We need the outer skin of the cab's only door. A separate frame of 25 mm square tube will stiffen it from inside.

Datum: floor level, on the centre line of the rear door post. The front post's centre line is 770 mm ahead, and both posts are 50 wide. The roof tube's centre line is 1,655 up and runs into the front post in a bend of 150 radius. A sill 20 high lies on the floor between the posts, flush with their outer faces. A foam seal lies between the skin and the posts, roof tube and sill.

Two hinges stand on the outer face at the rear edge, at heights 340 and 1,290. The latch has a 22 barrel, 695 ahead of the datum and 590 up. The driver must see out between 790 and 1,530 up, through 5 mm glass bonded on with a 20 overlap.

The machine wades with water 240 above the floor. Ten doors a year.

The seal needs a flat face on all sides of the opening, so the skin reaches to the centre lines of the posts and the roof tube: 770 × 1,655 mm, lapping each post by 25 mm and the sill by 20 mm. Its upper front corner follows the frame's 150 mm bend. The other corners are rounded to 10.

It is laser-cut from 4 mm S235 and stays flat, which keeps the seal's gap even and needs no folding. It weighs about 26 kg.

The window is 610 × 740 mm with 70 mm corners. The 80 mm borders at its sides hold the 20 mm glass overlap outside and leave width for a 25 mm tube inside.

A 22.4 mm hole takes the latch. The hinges are welded on, so they need no holes that could let water in.

The model, in build123d:

```python
"""Cab door's skin. x runs forward from the middle of the door, 385 ahead of the datum; y runs outward from the inner face, z up from the floor."""

from build123d import *

DECK_Z = 1220
CAB_X, CAB_Y, CAB_TOP, CAB_POST, CAB_BEND = (1450, 2930), (460, 1350), 2940, (50, 100, 6), 150
CAB_MOUNT = (100, 30)
CAB_FLOOR_T = 10
CAB_FLOOR_Z = DECK_Z + CAB_MOUNT[1] + CAB_FLOOR_T
LEFT_POST_X = 2135
WINDOW_Z = (2050, 2790)
WINDOW_EDGE = 55
WINDOW_R = 70
DOOR_T = 4
LATCH_AT = (2830, 1850)
DOOR_GAP = 4
WAY = {"x": (1, 0, 0), "y": (0, 1, 0), "z": (0, 0, 1)}


def across(axis, at):
    return {"x": Plane.YZ.offset(at), "y": Plane.XZ.offset(-at), "z": Plane.XY.offset(at)}[axis]


def both(size):
    return (-size / 2, size / 2)


def middle(pair):
    return (pair[0] + pair[1]) / 2


def span(pair):
    return pair[1] - pair[0]


def frame(us, vs, r=0):
    """The corners of a rectangle."""
    return [(us[0], vs[0], r), (us[1], vs[0], r), (us[1], vs[1], r), (us[0], vs[1], r)]


def outline(points):
    with BuildSketch() as sketch:
        Polygon(*[p[:2] for p in points], align=None)
        for p in points:
            if len(p) > 2 and p[2]:
                fillet(sketch.vertices().sort_by_distance((p[0], p[1], 0))[0], p[2])
    return sketch.sketch


def discs(d, centres):
    with BuildSketch() as sketch:
        with Locations(*centres):
            Circle(d / 2)
    return sketch.sketch


def slab(axis, ends, shape, mode=Mode.ADD):
    """Extrudes a sketch, or the outline through a list of points, between two places on the axis."""
    sketch = outline(shape) if isinstance(shape, list) else shape
    extrude(across(axis, ends[0]) * sketch, amount=span(ends), dir=WAY[axis], mode=mode)


def window(axis, ends, us, vs, r=0):
    slab(axis, ends, frame(us, vs, r), Mode.SUBTRACT)


def holes(axis, ends, d, centres=((0, 0),)):
    slab(axis, ends, discs(d, centres), Mode.SUBTRACT)


def shifted(points, by):
    return [(p[0] + by[0], p[1] + by[1], *p[2:]) for p in points]


def seen_from(origin, points):
    return shifted(points, (-origin[0], -origin[1]))


POST, POST_W, DOOR_Y = *CAB_POST[:2], CAB_Y[1] + DOOR_GAP
DOOR_X = (LEFT_POST_X, CAB_X[1] - POST / 2)
DOOR_Z = (CAB_FLOOR_Z, CAB_TOP - POST / 2)
DOOR_WINDOW = both(span(DOOR_X) - 2 * WINDOW_EDGE - POST)


def door_outline(inset=0):
    x, low, high = span(DOOR_X) / 2 - inset, inset, span(DOOR_Z) - inset
    return [(-x, low, 10), (x, low, 10), (x, high, CAB_BEND - inset), (-x, high, 10)]


with BuildPart() as door:
    slab("y", (0, DOOR_T), door_outline())
    window("y", (0, DOOR_T), DOOR_WINDOW, [z - DOOR_Z[0] for z in WINDOW_Z], WINDOW_R)
    holes("y", (0, DOOR_T), 22.4, seen_from((middle(DOOR_X), DOOR_Z[0]), [LATCH_AT]))

result = door.part
```
